A zoom camera tilts inside a ball under a drone. Its housing is a drum split across the tilt axis, and this is the rear half. Datum is the ball's centre.

The camera is 40 mm wide and 44 high, with its back 38 mm behind the axis; it must be held square. Shafts of 12 mm diameter come in along the axis from both sides and end 22 mm from the centre. The split plane runs through them. The left one is the motor's, and turns the drum by a flat 4.5 mm ahead of the axis, in the front half. The carrier's arms stand 29 mm to either side, and leads cross overhead, so stay within 58.5 mm of the centre.

The front half has screw holes for 2.2 mm tapping screws, 19 mm to either side and 40 mm above and below the axis. A 3 mm pin stands out of the right arm, 20 mm above the axis, to 26 mm from the centre. The motor tilts 90 degrees each way, and the pin must stop a careless hand about 10 degrees later. 150 a year, outdoors.

The drum is a sphere of 57.5 mm radius cut flat at 28.2 mm on each side, which clears the arms by 0.8 mm. I sinter the shell in PA12, painted outside, because camera seat, hubs, screw bosses and stop then come in one piece. The curved wall is 1.5 mm and the flat sides are 2.

The camera's back rests on a ledge, and walls 10 mm deep centre it with 0.1 mm of play. Each shaft lies in half of a 12.1 mm bore, inside a 20 mm hub. The other half shell closes over it. Sintering scatters by up to 0.3 mm, more than these fits allow, so walls and bores are scraped until camera and shafts go in freely. Epoxy then takes up the play and holds them; the camera is pressed back on its ledge while it sets.

Four screws go in from behind. Their heads sit deep, 3 mm behind the split, so short screws do.

For the stop, the right side has an arc-shaped groove, 4 mm wide and 2.7 deep, that runs 100 degrees from the top round the back. The pin reaches 2.2 mm into it and meets its end just past 100 degrees. A ridge inside keeps 1.5 mm of wall behind the groove.

The model, in build123d:

```python
"""Camera rear shell."""

from build123d import *

BALL_R = 58
SIDES = {1: "left", -1: "right"}
CUT = Mode.SUBTRACT


def rod(d, start, end):
    """A round bar or bore from point to point."""
    way = Vector(end) - Vector(start)
    return Solid.make_cylinder(d / 2, way.length, Plane(origin=start, z_dir=way))


def slab(xs, ys, zs):
    """A block between two values on each axis."""
    return Solid.make_box(abs(xs[1] - xs[0]), abs(ys[1] - ys[0]), abs(zs[1] - zs[0]), Plane(origin=(min(xs), min(ys), min(zs))))


def corners(x, y):
    return [(i * x, j * y) for i in (1, -1) for j in (1, -1)]


SMALL_CLEAR = 2.4
SHELL = 1.5
DRUM_R, DRUM_Y, HUB_Y, HUB_D, HUB_FLAT = BALL_R - 0.5, 28.2, 22, 12, 4.5
BALL_SCREWS, BALL_SEAT = corners(19, 40), -3
CAMERA_X = (-38, 22)
CAMERA = (40, 44)
TILT_RANGE = 90
OVERRUN = 10
TILT_STOP_R, TILT_GROOVE = 20, (4, 2.7)  # the pin stands in the yoke's right arm, above the axis; width and depth of its groove in the drum


def sideways(d, x, z, y0, y1):
    return rod(d, (x, y0, z), (x, y1, z))


def tilt_groove(wall=0.0):
    """The arc in the drum's right side in which the stop pin runs, or the ridge that backs it with a wall."""
    reach = TILT_RANGE + OVERRUN
    with BuildPart() as groove:
        with BuildSketch(Plane.XZ.offset(DRUM_Y)):
            SlotArc(Edge.make_circle(TILT_STOP_R, start_angle=-reach, end_angle=reach), TILT_GROOVE[0] + 2 * wall, rotation=90)
        extrude(amount=-TILT_GROOVE[1] - wall)
    return groove.part


def ball_half(way, fittings):
    """Half of the tilting drum; fittings stay solid inside it."""
    bosses = [rod(7.5, (-70, y, z), (70, y, z)) for y, z in BALL_SCREWS] + [sideways(20, 0, 0, s * HUB_Y, s * 40) for s in SIDES]
    room = Solid.make_sphere(DRUM_R - SHELL, angle1=-90, plane=Plane.XZ) & slab((-70, 70), (2 - DRUM_Y, DRUM_Y - 2), (-70, 70))
    with BuildPart() as half:
        add(Solid.make_sphere(DRUM_R, angle1=-90, plane=Plane.XZ) & slab((0, way * 70), (-DRUM_Y, DRUM_Y), (-70, 70)))
        add(room.cut(*bosses, *fittings, tilt_groove(SHELL)), mode=CUT)
        add(tilt_groove(), mode=CUT)
        add([sideways(HUB_D + 0.1, 0, 0, 0, -40), sideways(HUB_D + 0.1, 0, 0, 0, 40) & slab((-9, HUB_FLAT + 0.05), (0, 40), (-9, 9))], mode=CUT)
    return half.part


box = lambda xs, grow: slab(xs, (-CAMERA[0] / 2 - grow, CAMERA[0] / 2 + grow), (-CAMERA[1] / 2 - grow, CAMERA[1] / 2 + grow))
with BuildPart() as back:
    add(ball_half(-1, [box((-70, CAMERA_X[0] + 10), 1.6) - box((-80, 0), -1.5)]))
    add(box((CAMERA_X[0] - 0.1, 0), 0.1), mode=CUT)
    for y, z in BALL_SCREWS:
        add([rod(SMALL_CLEAR, (1, y, z), (-70, y, z)), rod(4.8, (BALL_SEAT, y, z), (-70, y, z))], mode=CUT)

result = back.part
```
